At the idler end of a twin-belt wafer conveyor, a post carries a sliding head with two pulleys. Datum: middle of the post's foot, x outward along the belts, y rearward, z up, in mm.

- **Base:** the post stands against a wall at y −12.5. Two M5 screws from below at x ±6, y 0 reach 12.3 into it.
- **Head:** rests on z 115, guided by the post's back at y 12.5. It must slide 4 outward from its starting place, never inward. Its four M4 screws stand on a 13.4 square and reach 12.4 below z 115. They thread into two round bars, 8 × 19.4, that lie along x and slide with it. The head's tension screw pushes on a 4 mm dowel at the centre, 6 proud.
- **Reflector arm:** two M4 on the back at x −8 and 0, z 69.

The belts pull inward with 80 N at z 123. 120 a year, for a dry room.

Front wall and back face fix a depth of 25 mm, and I make the post square. The belts bend it with 80 × 123 / (25³/6) = 3.8 MPa, and the screw holes in the foot raise that to about 4. Aluminium 6061-T6 is ample. The post is milled lying down, with both ends in one set-up, so that the head sits parallel to the base.

The clamping bars lie in two 8.2 mm bores, 9 mm below the top. The bores are open at the outer face, where the bars go in, and stop 2.5 mm short of the inner one. The screws clamp 4.9 mm of metal between head and bars.

Slots 4.5 mm wide let the screws travel. All start at the screws' inner position, so they stop the head from going inward. The inner pair gives 4 mm of travel, and the outer pair runs out through the face.

The dowel is pressed 6 mm into a reamed hole. The M5 threads are 14 mm deep, for screws that reach 12.3.

The model, in build123d:

```python
"""Idler post."""

from build123d import *

DOWN = (0, 0, -1)
RIGHT = (1, 0, 0)
BACK = (0, 1, 0)
HANGS = (Align.CENTER, Align.CENTER, Align.MAX)
CUT = Mode.SUBTRACT
SIDES = (-1, 1)
PITCH = {1.6: 0.35, 2: 0.4, 2.5: 0.45, 3: 0.5, 4: 0.7, 5: 0.8, 6: 1}  # ISO metric coarse
CLEARANCE = {1.6: 1.8, 2: 2.4, 3: 3.4, 4: 4.5, 5: 5.5, 6: 6.6}
SLIP = 0.02
LEAD_IN = 0.4


def both(x, y):
    """A place and its mirror images about both centre lines."""
    return sorted({(i * x, j * y) for i in SIDES for j in SIDES})


def across(length, middle=0):
    return middle - length / 2, middle + length / 2


BASE_T = 10
SEAT_Z = BASE_T - 1
DOWEL_D = 4
POST_SIDE = 25
POST_TOP = 124
POST_EDGE = 0.4
POST_H = POST_TOP - SEAT_Z
POST_SCREWS, POST_THREAD = both(6, 0), 14
IDLER_HEAD_PITCH = 13.4
IDLER_HEAD_SCREWS = both(IDLER_HEAD_PITCH / 2, IDLER_HEAD_PITCH / 2)
TAKE_UP = 4
TENSION_PIN_IN = 6
TENSION_NUT_L = IDLER_HEAD_PITCH + 6
TENSION_BORE = 8.2
TENSION_BORE_DROP = 9
TENSION_BORE_L = (POST_SIDE + TENSION_NUT_L) / 2 + 0.3
POST_SLOTS = [[(x, y), (x + TAKE_UP if x < 0 else POST_SIDE / 2, y)] for x, y in IDLER_HEAD_SCREWS]  # the outer two run out
REFLECTOR_SCREW_DROP = 10
REFLECTOR_THREAD = 8.5
EXIT_ARM_Z = 88
EXIT_SCREWS = (-8, 0)


def facing(way, place):
    """A location whose z points the given way."""
    return Plane(place, z_dir=way).location


def on_face(way, places):
    """Places on a face that looks the given way."""
    return Locations(*[facing(way, p) for p in places])


def on_top(z, places):
    return Locations(*[(x, y, z) for x, y in places])


def underneath(z, places):
    return on_face(DOWN, [(x, y, z) for x, y in places])


def bore(d, depth):
    Cylinder(d / 2, depth, align=HANGS, mode=CUT)


def tapped(size, depth):
    """A blind thread, with its core drilled three pitches deeper."""
    bore(size, depth)
    bore(round(size - PITCH[size], 2), depth + 3 * PITCH[size])


def pin_seat(depth):
    """Blind and reamed, for a dowel that is pressed in so far."""
    bore(DOWEL_D - SLIP, depth)
    bore(DOWEL_D - 0.2, depth + 1)
    lead_in(DOWEL_D)


def lead_in(d):
    Cone(0, d / 2 + LEAD_IN, d / 2 + LEAD_IN, align=HANGS, mode=CUT)


def track(points, width):
    """The path of an end mill through the points, in a sketch."""
    for a, b in zip(points, points[1:]):
        SlotCenterPoint(((a[0] + b[0]) / 2, (a[1] + b[1]) / 2), b, width)


with BuildPart() as part:
    with BuildSketch() as section:
        Rectangle(POST_SIDE, POST_SIDE)
        chamfer(section.vertices(), POST_EDGE)
    extrude(amount=POST_H)
    with on_face(RIGHT, [(POST_SIDE / 2, y, POST_H - TENSION_BORE_DROP) for y in across(IDLER_HEAD_PITCH)]):
        bore(TENSION_BORE, TENSION_BORE_L)
    with BuildSketch(Plane.XY.offset(POST_H)):
        for line in POST_SLOTS:
            track(line, CLEARANCE[4])
    extrude(amount=-TENSION_BORE_DROP, mode=CUT)
    with on_top(POST_H, [(0, 0)]):
        pin_seat(TENSION_PIN_IN)
    with underneath(0, POST_SCREWS):
        tapped(5, POST_THREAD)
    with on_face(BACK, [(x, POST_SIDE / 2, EXIT_ARM_Z - REFLECTOR_SCREW_DROP - SEAT_Z) for x in EXIT_SCREWS]):
        tapped(4, REFLECTOR_THREAD)

result = part.part
```
